We want a latch that clicks when the knee of a folding leg brace is pressed into its locked position, and holds it there with the table any way up. A firm push by hand, 20 to 50 N at the knee, should free it.

It sits on the knee's 5 mm rivet, between two flat steel links whose faces are 3.9 mm apart. A 3 mm spacer, 12 mm in diameter, fills most of that gap at the rivet. On one link a flange runs parallel to the link's line, 10.2 mm from the rivet's axis. The other link turns against the latch. In the locked position it has a 6.3 mm hole 28 mm beyond the rivet, 0.2 mm off the line on the side away from the flange.

Hair and damp get in. One latch serves a pair of knees: 12,000 a year.

The gap leaves 0.9 mm beside the spacer, so the latch is a flat leaf 0.8 mm thick, with 0.1 mm of play. A pip on it drops into the hole.

The pip is 1.7 mm high with 45 degree flanks, so a push can cam it out again. It is 7.4 mm wide at its foot. It wedges in the 6.3 mm hole before the leaf lies flat, which takes up the play. The hole is 0.2 mm off so that the pip draws that link towards the flange. On the leaf's middle line the pip couldn't be relied on to. The leaf has 0.2 mm free at the flange and 0.15 mm round the rivet, and its straight edge ends 23.5 mm behind the rivet, so the pip can give way by 0.15 + 0.35 x 28 / 23.5 = 0.6 mm. So the pip sits 0.6 mm off the middle line, towards the flange, which leaves the hole's 0.2 mm to draw the link. With the leaf pushed against the flange, the pip is 0.6 + 0.2 + 0.2 = 1.0 mm off the hole's centre. Its 4 mm tip still drops in, as it can be up to (6.3 - 4) / 2 = 1.15 mm off.

The leaf is free for 22 mm, from the spacer's edge to the pip. Lifted 1.6 mm, it is stressed to 1.5 x 206,000 x 0.8 x 1.6 / 22² = 820 MPa. Soft steel would stay bent. C45 is stamped and embossed soft, then hardened and tempered to bear about 1,200 MPa. Left bare, it would rust in the damp, and electroplating can make hardened steel brittle. So after tempering it gets a black zinc flake coat, about 0.01 mm a side, for which the 0.1 mm of play has room.

At 20 mm wide and 60 mm long, one edge lies along the flange, which stops it turning. The push that frees it is to be tested.

The part in CadQuery (millimetres):

```python
"""Knee spring. At its free shape: seated, the pip is held 0.7 back. One edge lies along the upper link's flange, which keeps it from turning.
C45, hardened and tempered after embossing, then coated with black zinc flake."""

import cadquery as cq

CORNER_R = 1.5
RIVET_HOLE = 5.3
LEAF_T, LEAF_W, LEAF_NOSE, LEAF_TAIL = 0.8, 20, 35, 25  # a leaf spring between the links latches each brace; its other knee has a washer there
PIP_AT = 28
PIP_D = 4
PIP_H = 1.7
PIP_ASIDE = 0.6  # towards the flange, to make up for the leaf's play

leaf = (
    cq.Workplane("XY")
    .center((LEAF_NOSE - LEAF_TAIL) / 2, 0)
    .rect(LEAF_NOSE + LEAF_TAIL, LEAF_W)
    .extrude(LEAF_T)
    .edges("|Z")
    .fillet(CORNER_R)
    .faces(">Z")
    .workplane(origin=(0, 0, 0))
    .hole(RIVET_HOLE)
)

pip = cq.Workplane(obj=cq.Solid.makeCone(PIP_D / 2 + PIP_H, PIP_D / 2, PIP_H)).translate((PIP_AT, PIP_ASIDE, 0))

result = leaf.union(pip.translate((0, 0, LEAF_T))).cut(pip)
```
